This part carries the stator and both bearings of a drone's outrunner motor. Heights are from the pod face that it stands on.

The pod has a 26.05 mm centring hole, four M4 screws coming up on a 35 mm circle at 45° and every 90°, and four 9 mm openings at 25 mm radius, at 0° and every 90°, for wires and cooling air. Those must continue through your part.

The stator has a 27.06 mm bore, is 15 mm high and starts at 8.5 mm. Its coils hang 2.5 mm lower, between 41 and 58 mm diameter. Bearings are 22 mm outside and 6 mm wide, at 1 to 7 mm and 20 to 26 mm. A bell turns round it all, 70 mm inside, from 1 mm up. The shaft lifts the lower bearing with 93 N; peak torque is 3.5 N m. Wet, dusty air. 900 a year.

Stator, bearings and pod must share one axis, so this is a turned part: 6061, bored and faced, then drilled and anodised.

A 26 mm pilot, 2 mm deep, centres it in the pod. The flange is 66 mm across and 3 mm thick, which leaves 3 mm under the coils for air to spread from the four 9 mm openings. Inside them a boss rises to 5.5 mm to give the M4 screws enough thread.

The stator rests on a 30 mm shoulder and is bonded to a 27 mm tube. Peak torque is 259 N at that radius, over 1,270 mm², so the bond sees 0.2 MPa.

Bearing seats are 22.02 mm, to leave room for retaining compound. The wall is 2.5 mm round the upper bearing and 2 mm at the pilot, below the lower one. Between them the bore narrows to 19.5 mm. The lower bearing is lifted against that ledge, so thrust doesn't depend on adhesive.

CAD program (FreeCAD, mm):

```python
"""Motor base. The pod face that it stands on lies at z = 13, so heights here are 13 more than the brief's."""

import math
import FreeCAD as App
import Part
from FreeCAD import Vector

POD_TOP = 13
PHASE_HOLE, PHASE_AT = 9, -25
BASE_D, BASE_TOP, BASE_PILOT_D, BASE_PILOT_H, BASE_SHOULDER_D, BASE_TUBE_D, BASE_BORE = 66, 18.5, 26, 2, 30, 27, 19.5
BASE_SCREW_R = 17.5  # four M4 on a circle of 35
BASE_BOSS_R, BASE_RIM_TOP = 20.3, 16  # the air spreads in the 3 between this rim and the coils
BEARING_D = 22
BEARING_W = 6
BEARING_Z = (14, 33)
BEARING_BOND = 0.02
STATOR_Z = 21.5


def polar(radius, angle):
    return radius * math.cos(math.radians(angle)), radius * math.sin(math.radians(angle))


def hole(place, diameter, depth):
    """A hole that sinks from a place."""
    return Part.makeCylinder(diameter / 2, depth, place - Vector(0, 0, depth))


def turned(points):
    """Revolves a half section of (radius, z) about z."""
    corners = [Vector(r, 0, z) for r, z in points]
    section = Part.Face(Part.makePolygon(corners + corners[:1]))
    return section.revolve(Vector(0, 0, 0), Vector(0, 0, 1), 360)


BASE_SCREWS = [polar(BASE_SCREW_R, 45 + 90 * i) for i in range(4)]
BASE_OPENINGS = [polar(PHASE_AT, 90 * i) for i in range(4)]  # through pod and base: one takes the phase wires, the others let air in


def motor_base_section():
    low, high, c = POD_TOP - BASE_PILOT_H, BEARING_Z[1] + BEARING_W, 0.4
    pilot, tube, seat, bore = BASE_PILOT_D / 2, BASE_TUBE_D / 2, (BEARING_D + BEARING_BOND) / 2, BASE_BORE / 2
    return [(seat + c, low), (pilot - c, low), (pilot, low + c), (pilot, POD_TOP), (BASE_D / 2, POD_TOP), (BASE_D / 2, BASE_RIM_TOP), (BASE_BOSS_R, BASE_RIM_TOP),
            (BASE_BOSS_R, BASE_TOP), (BASE_SHOULDER_D / 2, BASE_TOP), (BASE_SHOULDER_D / 2, STATOR_Z),
            (tube, STATOR_Z), (tube, high - c), (tube - c, high), (seat + c, high), (seat, high - c), (seat, BEARING_Z[1]), (bore, BEARING_Z[1]), (bore, BEARING_Z[0] + BEARING_W),
            (seat, BEARING_Z[0] + BEARING_W), (seat, low + c)]


base = turned(motor_base_section())
for p in BASE_SCREWS:
    base = base.cut(hole(Vector(*p, BASE_TOP), 4, BASE_TOP - POD_TOP))
for p in BASE_OPENINGS:
    base = base.cut(hole(Vector(*p, BASE_RIM_TOP), PHASE_HOLE, BASE_RIM_TOP - POD_TOP))

result = base
Part.show(result)
```
